Along the back of an underwater drone a gap is left between two deck covers, under the carrying handle. It needs a filler that also closes round the foot of the mast.

Datum: top of the front hull boss, on the centre line. Sizes are in mm.
- M4 threads face up at the datum and 130 aft.
- The gap is 37 wide at 69 ahead, 57 wide from the datum to 244 aft. The handle's foot ends 70 ahead. From 22 up its leg leans aft at 45°, to 30 ahead at 62 up.
- Mast foot: 54 wide, 8 high, 156 to 220 aft, with screw heads to 13 high. Its stem is 30 wide at 8 high, front face 174 aft; 24 wide at 68 high, front face 184 aft.
- The handle's underside is 62 up at 30 ahead and 72 up at 176 aft. Leave 34 for fingers from the datum to 145 aft.
- Hold 90 cm³ of foam, and trap no air.
- Sun, sea water, hands. 20 a year.

Fingers set the height. The back rises with the handle, from 25 mm at the datum to 32 mm near the mast, and leaves 38 mm where the fingers go. Behind that it climbs to 46 mm and closes round the stem.

In plan it leaves a 0.5 mm seam to each deck. The full-height body stops 1 mm ahead of the mast's foot. From there a fork with two arms 13.5 mm wide runs on above the foot and its screws. Its 29 mm slot leaves at least 0.5 mm to the stem on each side.

At the front the top edge has a 1.5 mm chamfer, which leaves 1 mm to the handle's leaning leg. A sharp edge, 23 mm up, would just touch the leg, and a slightly full print would hold the handle off its seat.

Two pockets open downward. The larger, 48 by 114 by 20 mm, has room for 109 cm³, enough for the foam. Each has a 5 mm hole through its roof, or air would stay in and upset the trim.

Two M4 screws sit in deep wells, 9 mm above the bosses, out of the hand's way.

It is printed in ASA, which stands sunlight, on its underside. The changing height and the pockets cost no tool that way. The fork, which starts 28 mm above the bed, and the pockets' roofs are printed on support.

The part in OpenSCAD (millimetres):

```openscad
// Spine. The black strip between the decks; its fork closes round the mast's stem, above the foot.
//
// The brief's datum lies at x = 0, y = 262, z = 58; y runs aft and z up.

$fn = 96;
eps = 0.01;

CLEAR = 4.5;  // M4
HEAD = 7;  // ISO 4762
BOSS_TOP = 58;
SPINE_PLAN = [[18, 193], [28, 262], [28, 506]];
SPINE_SCREW_YS = [262, 392];
SPINE_BACK = [[193, 79.5], [194.5, 81], [325, 85], [338, 87], [410, 90], [432, 102], [506, 104]];  // chamfered in front, 1 clear of the handle's leg; 38 under the handle where the vehicle balances
MAST_FOOT_FRONT = 418;
MAST_LOWER_FRONT = 436;
MAST_LOWER_WIDTH = 30;

SPINE_POCKETS = [[199, 254, 14], [270, 384, 24]];  // y from, y to, half width; each is vented through its roof
SPINE_ROOF = 78;
SPINE_VENT = 5;

fork = MAST_FOOT_FRONT - 1;
front = SPINE_BACK[0][0];
rear = SPINE_BACK[len(SPINE_BACK) - 1][0];

// A half outline, x from the middle, completed by its mirror image.
function both_sides(points) =
    concat(points, [for (i = [len(points) - 1 : -1 : 0]) [-points[i][0], points[i][1]]]);

module panel(width, length, radius) {
    offset(r = radius)
        square([width - 2 * radius, length - 2 * radius], center = true);
}

// Clearance hole under the head, and the room above it.
module screw_well(grip, rise, play = 2) {
    translate([0, 0, -eps])
        cylinder(d = CLEAR, h = grip + 2 * eps);
    translate([0, 0, grip])
        cylinder(d = HEAD + play, h = rise);
}

module side_profile() {
    polygon(concat(
        [[front, BOSS_TOP]],
        SPINE_BACK,
        [[rear, 91], [fork, 86], [fork, BOSS_TOP]]
    ));
}

module pocket(y0, y1, half) {
    translate([-half, y0, BOSS_TOP - eps])
        cube([2 * half, y1 - y0, SPINE_ROOF - BOSS_TOP + eps]);
    translate([0, y1 - SPINE_VENT + 1, SPINE_ROOF - eps])
        cylinder(d = SPINE_VENT, h = 20 + eps);
}

module spine() {
    difference() {
        intersection() {
            rotate([90, 0, 90])
                linear_extrude(height = 60, center = true)
                    side_profile();
            linear_extrude(height = 110)
                polygon(both_sides(SPINE_PLAN));
        }

        translate([0, MAST_LOWER_FRONT + 52, 0])
            linear_extrude(height = 110)
                panel(MAST_LOWER_WIDTH - 1, 100, 9);

        for (p = SPINE_POCKETS)
            pocket(p[0], p[1], p[2]);

        for (y = SPINE_SCREW_YS)
            translate([0, y, BOSS_TOP])
                screw_well(9, 40);
    }
}

spine();
```
